A servo turns an animatronic head, but a loose turntable, not the servo, centres it. This part ties the servo's output to the platform below without loading the shaft sideways. Heights are from the platform's underside.

- Platform: a slot along x, 17 mm wide and 25 mm long, floor at 10.7 mm, over a 12 mm through bore.
- Servo horn: underside at 18.35 mm. Two screw heads, 5.5 mm in diameter and 3 mm high, hang from it 14 mm apart along y; a 4.5 mm head, 2.5 mm high, hangs at the centre.
- Misalignment: 0.75 mm each way along x and y, and 0.75 mm in height.
- Torque: 1.4 N·m, both ways.
- It must stay in the platform when the servo is lifted off.
- One per neck, 100 a year.

Two sliding pairs at right angles give the freedom asked for. Flats 16.94 mm apart slide along x in the platform's slot; a cross slot 5.56 mm wide lets the screw heads slide along y. Each pair has 0.06 mm of play, which together makes about 1° of backlash. That counts on full 5.5 mm heads. ISO 4762 lets a smooth M3 head be as small as 5.32 mm, which brings the backlash to about 2.5°, and a knurled one as large as 5.68 mm, which does not enter the slot. The horn's two screws must therefore be ordered with smooth heads. The slot is 3 mm deep in a hub that ends at 17.6 mm, so the heads stay 0.75 mm off its floor.

The torque puts 1,400 / 14 = 100 N on each screw head. Stainless 303 takes that on small contact faces without plating, which would wear through.

A 10.5 mm pilot passes through the 12 mm bore with 0.75 mm all round. It ends 0.2 mm below the platform, where a thin M8 × 1 nut seats on it. The nut keeps the part in place and leaves it free to slide. The body is turned; flats and slot are milled in one set-up to keep them square.

The part in build123d (millimetres):

```python
"""Yaw coupling. z = 0 is the platform's underside."""

from build123d import *

EDGE = 0.3  # broken edges and small lead-ins
LEAD = 0.5  # lead-in of the threaded end
CAP_HEAD = {2.5: 4.5, 3: 5.5, 4: 7}
PLATFORM_T = 12.7
NUT_M = 8
SHANK_END = -4.8
NUT_RELIEF, NUT_ROOT = 1.3, 6.5
NUT_GAP = 0.2
SLIDE_PLAY = 0.06
HUB_D = 22
HUB_AF = 17
HUB_SEAT = 2
HUB_TOP = 17.6
PILOT_D = 10.5
DOG_M = 3
DOG_SLOT = CAP_HEAD[DOG_M] + SLIDE_PLAY
UP = (Align.CENTER, Align.CENTER, Align.MIN)


def both(x, y):
    return [(-x, y), (x, y)]


shoulder, pilot = PLATFORM_T - HUB_SEAT, PILOT_D / 2
with BuildPart() as coupling:
    with BuildSketch(Plane.XZ):
        Polygon((0, SHANK_END), (NUT_M / 2 - LEAD, SHANK_END), (NUT_M / 2, SHANK_END + LEAD), (NUT_M / 2, -NUT_GAP - NUT_RELIEF), (NUT_ROOT / 2, -NUT_GAP - NUT_RELIEF),
                (NUT_ROOT / 2, -NUT_GAP), (pilot - EDGE, -NUT_GAP), (pilot, EDGE - NUT_GAP), (pilot, shoulder),
                (HUB_D / 2 - EDGE, shoulder), (HUB_D / 2, shoulder + EDGE), (HUB_D / 2, HUB_TOP), (0, HUB_TOP), align=None)
    revolve(axis=Axis.Z)
    with Locations(*[(0, side * (HUB_AF - SLIDE_PLAY + HUB_D) / 2, shoulder) for side in (-1, 1)]):
        Box(HUB_D, HUB_D, HUB_TOP, align=UP, mode=Mode.SUBTRACT)
    with BuildSketch(Plane.XZ.shift_origin((0, 0, HUB_TOP))):  # the slot and its lead-in
        Rectangle(DOG_SLOT, DOG_M, align=(Align.CENTER, Align.MAX))
        Polygon(*both(DOG_SLOT / 2, -EDGE), *both(DOG_SLOT / 2 + EDGE, 0)[::-1], align=None)
    extrude(amount=HUB_D, both=True, mode=Mode.SUBTRACT)

result = coupling.part
```
